A landing-gear leg of a heavy drone runs down from a cast corner and turns into the skid; seen from outside the machine, the skid leaves this one to the right. Measured from the point where the two straight axes would meet at 71.1°, in a plane that leans 20° from upright, the skid butts on at 123 mm with a joiner that enters 30 mm, and the corner's 32.1 mm bore holds the leg from 607 to 681 mm. M5 bolts cross the leg at 268.5, 336.5, 622.8 and 660.8 mm, 42° off the plane's normal and toward the side away from the skid on the outer face, and braces to both neighbouring legs hold it at the lower two; a hard landing brings 810 N upright at a foot 132 mm along the skid, on rough wet ground, for 2,000 legs a year.

One tube bent round the corner saves a joint where a landing bends the leg hardest. I take 31.75 x 1.5 mm 6061 tube, which leaves room for adhesive in the 32.1 mm bore.

The bend's radius is 60 mm. It uses up 84 mm of the skid side and leaves 39 mm straight, enough for the 30 mm joiner. The tube is bent in the softer T4 temper and then aged to T6, since the hard temper would risk cracks at this radius.

The weakest place is the bend. It reaches about 110 mm sideways from the foot, so 810 N gives 89 N m there, or 87 MPa on the tube's 1.03 cm³. But a bent tube flattens under load: with this wall and radius it collapses at about half of a straight tube's 330 N m, so near 165 N m, 1.9 times what the landing brings. The skin of its flanks may yield a little before that, even in a hard landing.

The braces support the leg from the lowest bolt hole up. That hole lies about 98 mm sideways from the foot, so 810 N gives 79 N m there; on 0.79 cm³ that is 100 MPa at most, against 240 at yield.

The bolt holes are drilled through both walls after bending, in a jig that takes its angle from the bend. Their slant is what gives the leg its hand. Powder coat protects it, save on the glued faces, which are masked: the top 74 mm outside, and the first 30 mm inside the skid's end.

CAD program (CadQuery, mm):

```python
"""Landing-gear leg whose skid leaves to the right, seen from outside; it is built with the other hand, then mirrored.

The origin lies on the skid's line, halfway between two legs. The leg's straight axes meet at (-396, 0, 0);
x runs along the skid, y up the leaning plane and z outward.
"""

import math
import cadquery as cq

gear_height = 673
splay = 20
leg_d, leg_wall, bend_radius = 31.75, 1.5, 60  # drawn tube, within 0.1 outside and inside
foot_spread, foot_z = 396, 23.5  # where a leg's line meets its skid's
rail_height = 35
rail_z = gear_height - rail_height / 2
brace_z = 288
clamp_bolts = (-29, 39)
corner_seat = -30
corner_bolts = (-88, -50)
skid_joint = 273
LEAN = math.tan(math.radians(splay))
LEG_UP = cq.Vector(-LEAN, -LEAN, 1).normalized()
SLOPE = cq.Vector(math.cos(math.radians(splay)), 0, math.sin(math.radians(splay)))  # square to one side of the gear
RAKE = cq.Vector(-LEG_UP.y, math.sqrt(1 - LEG_UP.y**2), 0)  # the leg, seen in that side
CLEARANCE = {3: 3.4, 4: 4.5, 5: 5.5, 6: 6.6}


def leg_spread(z):
    """Half the distance between the legs at that height."""
    return foot_spread - LEAN * (z - foot_z)


SIDE = cq.Location(cq.Plane((foot_spread, 0, foot_z), (0, 1, 0), SLOPE))  # legs and skid of one side lie in its XY plane
leg_length = (rail_z - foot_z) / LEG_UP.z + corner_seat  # from the corner of the bend


def leg_station(z):
    """z up the leg, x outward."""
    return cq.Location(cq.Plane((leg_spread(z), leg_spread(z), z), (1, 1, 2 * LEAN), LEG_UP))


def make_leg():
    bend = bend_radius * math.tan(math.acos(-RAKE.x) / 2)  # from the corner to the ends of the arc
    path = (
        cq.Workplane("XY")
        .moveTo(skid_joint, 0)
        .lineTo(foot_spread - bend, 0)
        .tangentArcPoint((foot_spread - RAKE.x * bend, RAKE.y * bend), relative=False)
        .lineTo(foot_spread - RAKE.x * leg_length, RAKE.y * leg_length)
    )
    leg = (
        cq.Workplane("YZ", origin=(skid_joint, 0, 0))
        .circle(leg_d / 2)
        .circle(leg_d / 2 - leg_wall)
        .sweep(path)
    )
    for height, stations in ((rail_z, corner_bolts), (brace_z, clamp_bolts)):
        place = SIDE.inverse * leg_station(height)
        for z in stations:
            bolt = cq.Workplane("YZ", origin=(-25, 0, z)).circle(CLEARANCE[5] / 2).extrude(50)
            leg = leg.cut(cq.Workplane(obj=bolt.val().moved(place)))
    return leg


result = make_leg().mirror("YZ")
```
